- Keeps a small motor from leaving its holder on a toy quadcopter, in flight and when somebody pulls the propeller off by hand.
- Datum: the holder's upper rim, on the motor's axis.
- Holder: 8.7 mm across at the rim. Two lugs stand on opposite sides, 1.6 mm wide, reaching 5.05 mm from the axis; their flat undersides are 3.2 mm below the rim, and they slope in toward the top.
- An arm, 4.6 mm wide, joins the holder midway between the lugs; its top is 3.2 mm below the rim.
- Motor: 7 mm can, top at +3.8 mm, with a 2.2 mm boss round the shaft up to +4.3 mm. The holder already grips the can.
- Propeller: the hub's underside turns at +5.3 mm.
- Thrust: up to 0.25 N upward.
- Must go on by hand, without tools.
- 400,000 a year.

The lugs invite a snap fit, and PP bends far enough for one. Two stirrups, 4 mm wide and 0.9 mm thick, hang from a 9 mm cap. Each must spread 0.55 mm to pass its lug. Over 3.8 mm of free length that is a strain of 1.5 × 0.9 × 0.55 / 3.8², about 5%, which PP takes.

Each window is 2 mm wide for the 1.6 mm lug. Its sill, 1.3 mm high, hooks under the lug with 0.3 mm of play. The holder's grip keeps the can in place against the thrust, so the cap only has to be a stop. The cap itself stays free to rise by its play.

The roof rests on the can and is 0.9 mm thick, which leaves 0.6 mm below the turning hub, and still 0.3 mm when the cap has risen by its play. A 2.6 mm hole clears the motor's boss. The windows are open to both mould halves, so no slides are needed.

The part in build123d (millimetres):

```python
"""Motor cap. Holds the motor down; its two stirrups snap over the holder's lugs. The holder's upper rim lies at z = 20.5."""

import math
from build123d import *

ADD, CUT, KEEP = Mode.ADD, Mode.SUBTRACT, Mode.INTERSECT
DRAFT = 1
PLAY = 0.3
DECK_TOP = 20.5
ARM_DROP = 3.2
ARM_LOW = DECK_TOP - ARM_DROP
MOTOR_D, MOTOR_L, MOTOR_Z = 7, 20, 4.3
MOTOR_TOP = MOTOR_Z + MOTOR_L
CAP_D, CAP_ROOF, CAP_SKIRT = 9, 0.9, DECK_TOP + PLAY
CLIP_W, CLIP_IN, CLIP_OUT, CLIP_END, CLIP_GAP = 4, 4.5, 5.4, 15.7, 2


def prism(sketch, z0, z1, draft=DRAFT, mode=ADD):
    """Extrudes a plan from height z0 to z1, up or down. It narrows on its way by the draft; a negative draft widens it."""
    solids = []
    for face in sketch.faces():
        start, end = z0, z1
        if draft < 0:
            face, start, end = Face(face.outer_wire().offset_2d(lean(z1 - z0, -draft), Kind.INTERSECTION)), z1, z0
        face, rise = face if face.normal_at().Z > 0 else -face, (0, 0, abs(end - start))
        solid = Solid.extrude_taper(face, rise, abs(draft)) if draft else Solid.extrude(face, rise)
        solids.append((solid if end > start else solid.mirror(Plane.XY)).moved(Location((0, 0, start))))
    add(solids, mode=mode)


def turned(points, at=(0, 0), mode=ADD):
    """Revolves a profile (radius, z) about the upright through at."""
    revolve(outline(points, Plane((*at, 0), (1, 0, 0), (0, -1, 0))), Axis((*at, 0), (0, 0, 1)), mode=mode)


def oblongs(w, l, r, *places):
    with BuildSketch(mode=Mode.PRIVATE) as plan:
        with Locations(*(places or [(0, 0)])):
            RectangleRounded(w, l, r) if r else Rectangle(w, l)
    return plan.sketch


def outline(points, plane=Plane.XY):
    """A polygon through (u, v) or (u, v, corner radius)."""
    with BuildSketch(plane, mode=Mode.PRIVATE) as plan:
        Polygon(*[p[:2] for p in points], align=None)
        for u, v, r in (p for p in points if len(p) > 2 and p[2]):
            fillet(plan.vertices().sort_by_distance((u, v, 0))[0], r)
    return plan.sketch


def lean(height, draft=DRAFT):
    return abs(height) * math.tan(math.radians(draft))


r, top = CAP_D / 2, MOTOR_TOP + CAP_ROOF
with BuildPart() as stirrup:
    extrude(outline([(CLIP_IN + 0.3, CLIP_END), (CLIP_OUT, CLIP_END), (CLIP_OUT - 0.12, top - 2.6), (r - 0.2, top - 1.4),
                     (r - 1, top - 1.4), (r - 1, CAP_SKIRT),
                     (CLIP_IN - 0.05, CAP_SKIRT), (CLIP_IN, CLIP_END + 0.5)], Plane.YZ), amount=CLIP_W, both=True)
    prism(oblongs(CLIP_W, 20, 0), CLIP_END, top, DRAFT, KEEP)
    prism(oblongs(CLIP_GAP, 20, 0), ARM_LOW - PLAY, top, -0.6, CUT)
with BuildPart() as cap:
    turned([(0, CAP_SKIRT), (r, CAP_SKIRT), (r - 0.1, top, 1.3), (0, top)])
    add([stirrup.part, stirrup.part.mirror(Plane.XZ)])
    bore = MOTOR_D / 2 + 0.1
    turned([(0, CAP_SKIRT), (bore + 0.25, CAP_SKIRT), (bore + 0.05, CAP_SKIRT + 0.4), (bore, MOTOR_TOP), (1.3, MOTOR_TOP), (1.3, top),
            (0, top)], mode=CUT)

result = cap.part
```
